Two hydraulic motors drive one feed roller of a harvester head, one from each end. The hub in the roller's middle joins both shafts to it.

All positions are from the roller's middle, the same on both sides. Each shaft has an ISO 14 spline, 8 × 36 × 42 mm, that reaches in to 7 mm from the middle. Its shoulder is at 61 mm. The roller must float 1 mm each way between the shoulders. Two discs, 12 mm thick, carry the drum and are welded to the hub at 38 to 50 mm; they are bored to suit it.

Each motor gives up to 640 Nm, often reversing, and the shafts also carry the stem's weight through the hub. One a head, 300 heads a year.

The shoulders stand 122 mm apart, so the hub is 120 mm long and floats 1 mm each way. One spline runs right through it and takes both shafts, which a single broach can cut.

Each shaft is engaged over 53 mm. On eight flanks 3 mm high the pressure is 640,000 / (8 × 3 × 53 × 19.5) = 26 MPa, modest enough for unhardened S355 even if only some of the flanks carry. That lets me use a steel that welds to the discs without trouble.

It is turned from thick tube, 70 mm outside, which leaves 14 mm of wall over the splines. Welding the discs on would distort a finished spline, so the bore and the broaching come afterwards. Small chamfers at the mouths lead the shafts in.

CAD program (OpenSCAD, mm):

```openscad
// Centre hub, along z from one end at z = 0; the roller's middle is at z = 60.

$fn = 96;

LEAD_IN = 0.5;
// ISO 14 spline 8 x 36 x 42
CENTRE_HUB_D = 70;
CENTRE_HUB_L = 120;
SPLINES = 8;
CENTRE_SHAFT = 36;
SPLINE_D = 42;
SPLINE_W = 7;
CHAMFER = 1;
eps = 0.01;

// Half the section of the hub, as [radius, z].
module section() {
    bore = CENTRE_SHAFT / 2;
    rim = CENTRE_HUB_D / 2;
    polygon([
        [bore + LEAD_IN, 0],
        [rim - CHAMFER, 0],
        [rim, CHAMFER],
        [rim, CENTRE_HUB_L - CHAMFER],
        [rim - CHAMFER, CENTRE_HUB_L],
        [bore + LEAD_IN, CENTRE_HUB_L],
        [bore, CENTRE_HUB_L - LEAD_IN],
        [bore, LEAD_IN]
    ]);
}

// The splines, from a little inside the shaft.
module splines() {
    root = CENTRE_SHAFT / 2 - 2;
    tip = SPLINE_D / 2;
    for (k = [0 : SPLINES - 1])
        rotate(360 * k / SPLINES)
            translate([root, -SPLINE_W / 2])
                square([tip - root, SPLINE_W]);
}

difference() {
    rotate_extrude() section();
    translate([0, 0, -eps])
        linear_extrude(CENTRE_HUB_L + 2 * eps) splines();
}
```
